- Three of these share the load between a sun gear and a fixed ring in a servo reducer.
- Sun: 24 teeth. Ring: 72 internal teeth, 14 mm wide. Module 1.25, pressure angle 20°.
- Each planet's axis lies 30 mm from the sun's.
- It runs on a drawn-cup needle bearing, 14 mm outside and 12 mm long, on a fixed pin.
- The carrier's face and the pin's head stand 12.6 mm apart, and the planet turns between them.
- Peak force 722 N at each of its two meshes, reversing; 2,100 rpm on the pin; greased.
- 900 a year.

The tooth count follows from the ring and sun: (72 - 24) / 2 = 24. The 12 mm width matches the needle bearing and leaves 0.6 mm of end play in all between carrier and pin head.

Each tooth is loaded on both flanks in every turn. At peak its root sees 722 / (12 × 1.25 × 0.337) = 143 MPa, modest for case-hardened 16MnCr5. The hard case is there mainly for the tooth flanks.

The blank is turned from bar, 32.5 mm across, then hobbed, hardened and ground. The bore is 13.985 mm, so the thin needle cup is pressed in and takes its roundness from the gear. The 6.4 mm of steel between bore and tooth root is stiff enough to hold that shape. There is no hub and no keyway, so it can be fitted either way round.

CAD program (CadQuery, mm):

```python
"""Planet gear."""

import math
import cadquery as cq

PRESSURE_ANGLE = 20
PLANET_MODULE = 1.25
PLANET_TEETH = 24
BACKLASH = 0.08  # of the module


def polar(radius, angle, centre=(0, 0)):
    return centre[0] + radius * math.cos(math.radians(angle)), centre[1] + radius * math.sin(math.radians(angle))


NEEDLE_FIT = 0.015
EDGE = 0.5
HK1012 = (10, 14, 12)
PLANET_WIDTH = 12


def tooth_line(module, teeth, tip, root, thinned):
    """Involute teeth all round, the first centred on +X: the points of each rising flank, then of each falling one."""
    pitch_r, angle = module * teeth / 2, math.radians(PRESSURE_ANGLE)
    base_r = pitch_r * math.cos(angle)

    def half(radius):
        local = math.acos(min(base_r / radius, 1))
        return math.degrees((math.pi * module / 2 - thinned) / (2 * pitch_r) + math.tan(angle) - angle - math.tan(local) + local)

    radii = [pitch_r - root * module + (root + tip) * module * k / 5 for k in range(6)]
    return [([polar(r, 360 * k / teeth - half(r)) for r in radii], [polar(r, 360 * k / teeth + half(r)) for r in radii[::-1]]) for k in range(teeth)]


def toothed(flanks, width):
    pitch = 360 / len(flanks)
    outline = cq.Workplane("XY").moveTo(*flanks[0][0][0])
    for k, (rising, falling) in enumerate(flanks):
        following = flanks[(k + 1) % len(flanks)][0]
        outline = (
            outline.spline(rising[1:], includeCurrent=True)
            .threePointArc(polar(math.hypot(*falling[0]), k * pitch), falling[0])
            .spline(falling[1:], includeCurrent=True)
            .threePointArc(polar(math.hypot(*following[0]), (k + 0.5) * pitch), following[0])
        )
    return outline.close().extrude(width)


def tip_d(module, teeth):
    return module * (teeth + 2)


hole = HK1012[1] - NEEDLE_FIT

blank = (
    cq.Workplane("XY")
    .circle(tip_d(PLANET_MODULE, PLANET_TEETH) / 2)
    .circle(hole / 2)
    .extrude(PLANET_WIDTH)
    .faces("|Z")
    .edges()
    .chamfer(EDGE)
)
flanks = tooth_line(PLANET_MODULE, PLANET_TEETH, 1.1, 1.25, BACKLASH * PLANET_MODULE)

result = blank.intersect(toothed(flanks, PLANET_WIDTH))
```
